- Turns continuously and drives a toy excavator's whole arm.
- Datum: the crank's axis, and the inner face of the cheek that carries it. Distances run from that face toward the arm.
- Bearing: a bore in the cheek, 9.12 mm at the face, tapering by 0.6° a side, 14 mm deep.
- Drive: pinion of 10 teeth, module 0.8, 20 mm away, teeth from 0.3 to 5.8 mm. Ratio 4:1.
- Boom: pivots 29.5 mm from the axis and must swing about 29°. Its lever has a slot 8.2 mm wide, from 6 to 10 mm.
- Stick rod: an eye from 10.4 to 19.8 mm, bore 6.62 mm at its near end with the same taper, driven from the same point as the slot.
- Torque up to 0.44 N m, where a clutch slips.
- Grease, some dust; 60,000 a year.

To swing the boom by 29°, the pin needs a throw of 29.5 × sin 14.7° = 7.5 mm. At 0.44 N m it then pushes with 59 N when it stands square to the load.

I mould gear, journal and pin as one piece of acetal, which slides well and leaves no joint to work loose. The wheel has 40 teeth, 5 mm wide. The pin is stepped: 8 mm in the lever's slot, then 6.5 mm in the rod's eye, so the rod slips on over the end. With all 59 N in the middle of the eye, 4.9 mm past the step, the thin part sees about 11 MPa.

The journal is 9 mm thick and 14 mm long, because the pin overhangs. Journal and pin are cored, which leaves walls of about 1.6 to 2.6 mm, and the wheel is recessed to a 2.2 mm web. A solid bar across the recess backs the pin.

The model, in CadQuery:

```python
"""Crank wheel. Its journal runs in the cheek; its pin runs in the boom lever's slot, and carries the stick rod on its thinner end.

The origin lies on the crank's axis, 5.5 mm from the cheek's inner face on the arm's side; z points toward the cheek, so a distance d in the brief is z = 5.5 - d.
"""

import math
import cadquery as cq

DRAFT = 1.0
FINE = 0.6
LEAD_IN = 0.5
OUT_MODULE = 0.8
BACKLASH = 0.12
CRANK_TEETH = 40
CRANK_THROW = 7.5
CRANK_PIN_D, ROD_PIN_D, CRANK_JOURNAL, JOURNAL_L = 8, 6.5, 9, 14


def polar(r, angle):
    return r * math.cos(math.radians(angle)), r * math.sin(math.radians(angle))


def teeth(module, count):
    """Involute teeth of 20 degrees, one of them on +x."""
    pitch, pressure = module * count / 2, math.radians(20)
    base, tip, root = pitch * math.cos(pressure), pitch + module, pitch - module * 1.25

    def involute(r):
        a = math.acos(min(base / r, 1))
        return math.tan(a) - a

    def half(r):
        return math.degrees((math.pi / 2 - BACKLASH) / count + involute(pitch) - involute(r))

    outline = cq.Workplane("XY")
    for k in range(count):
        middle = 360 * k / count
        rising = [polar(r, middle - half(r)) for r in (root, pitch, tip)]
        falling = [polar(r, middle + half(r)) for r in (tip, pitch, root)]
        outline = outline.lineTo(*rising[0]) if k else outline.moveTo(*rising[0])
        outline = outline.threePointArc(*rising[1:]).lineTo(*falling[0]).threePointArc(*falling[1:])
    return outline.close()


def turned(profile, x=0):
    """A profile of corners (r, z) revolved about an upright axis."""
    return cq.Workplane("XZ", origin=(x, 0, 0)).polyline(profile).close().revolve(360, (0, 0), (0, 1))


def cone(x, d, z0, z1, draft=FINE):
    """A round of diameter d at z0 that narrows toward z1; with a negative draft it widens."""
    shrink = abs(z1 - z0) * math.tan(math.radians(draft))
    return turned([(0, z0), (d / 2, z0), (d / 2 - shrink, z1), (0, z1)], x)


def spigot(x, d, z0, z1):
    """A drafted pin with a chamfer at the free end z1."""
    end = z1 - math.copysign(LEAD_IN, z1 - z0)
    r = d / 2 - abs(end - z0) * math.tan(math.radians(FINE))
    return turned([(0, z0), (d / 2, z0), (r, end), (r - LEAD_IN, z1), (0, z1)], x)


pin, step, tip = CRANK_THROW, -4.7, -14.5

arm = cq.Workplane("XY", origin=(7, 0, 2.2)).rect(14, CRANK_PIN_D).extrude(2.8, taper=DRAFT)

wheel = (
    teeth(OUT_MODULE, CRANK_TEETH)
    .extrude(5)
    .cut(cone(0, 26, 5, 2.2, DRAFT))
    .union(cone(0, CRANK_JOURNAL + 2, 2.2, 5.3))
    .union(arm)
    .union(spigot(0, CRANK_JOURNAL, 5.3, 5.5 + JOURNAL_L))
    .union(spigot(pin, CRANK_PIN_D, 0, step))
    .union(spigot(pin, ROD_PIN_D, step, tip))
    .cut(cone(0, 4, 2.2, 5.5 + JOURNAL_L, -FINE))
    .cut(cone(pin, 2.8, 2.8, tip, -FINE))
)

result = wheel
```
